The sections of a swimming robot plug into each other. A removable piece must lock each plug in its socket, and come out on the bank with no screws to undo.
- Two upright holes cross the joint, 10 mm apart: 2.2 mm in the printed socket, 1.8 mm in the rubber plug. One plug in seven is rigid, with 2.2 mm holes.
- Heights from the plug's centreline: plug ±5, socket walls to ±7. A cover's rib above, at +11.5, keeps the piece from rising.
- Load: the robot hung by its head, 12 N along the plug; or, if the socket's walls gave no support, 0.5 N·m sideways.
- Damp air, and water after a leak.
- 21 a year.

Both holes can be served by one bent wire. I take 2 mm stainless 304: it slides in the socket's 2.2 mm holes and is gripped by the rubber's 1.8 mm ones. It needs no coating in the damp.

Strength is enough. If the legs alone took 0.5 N·m across their 10 mm spacing, each would carry 50 N. Over two shear planes of 3.1 mm² that is 8 MPa. Bending governs: the plug spreads the 50 N over 10 mm of leg, and the socket's walls hold it at points 12 mm apart. That makes 88 N·mm on a section modulus of 0.79 mm³, or 111 MPa, just over half of the 205 MPa at which annealed 304 yields.

The legs are 17 mm long from the crown's centreline, so they pass through the plug and end level with the socket's lower wall. The crown's underside stands 2 mm above the upper wall, which leaves room to hook it out. Its top lies 0.5 mm under the rib.

The bends have a 3 mm radius on the centreline. The leg ends are chamfered by 0.4 mm to find the tighter rubber holes.

CAD program (FreeCAD, mm):

```python
"""Staple. Its legs point down from z = 0, the crown's centreline, which lies 10 mm above the plug's."""

import FreeCAD as App
import Part
from FreeCAD import Vector

LEAD_IN = 0.4
STAPLE_D = 2
STAPLE_Y = 5
STAPLE_R = 3
STAPLE_L = 17

crown_y = STAPLE_Y - STAPLE_R
staple = Part.makeCylinder(STAPLE_D / 2, 2 * crown_y, Vector(0, -crown_y, 0), Vector(0, 1, 0))

parts = []
for side in (-1, 1):
    leg = Part.makeCylinder(STAPLE_D / 2, STAPLE_L - STAPLE_R, Vector(0, side * STAPLE_Y, -STAPLE_L))
    circle = Part.Circle(Vector(0, side * STAPLE_Y, -STAPLE_R), Vector(0, 0, 1), STAPLE_D / 2)
    section = Part.Face(Part.Wire(circle.toShape()))
    bend = section.revolve(Vector(0, side * crown_y, -STAPLE_R), Vector(side, 0, 0), 90)
    parts += [bend, leg]

staple = staple.multiFuse(parts).removeSplitter()
ends = [e for e in staple.Edges if e.CenterOfMass.z < -STAPLE_L + 0.01]
staple = staple.makeChamfer(LEAD_IN, ends)

result = staple
Part.show(result)
```
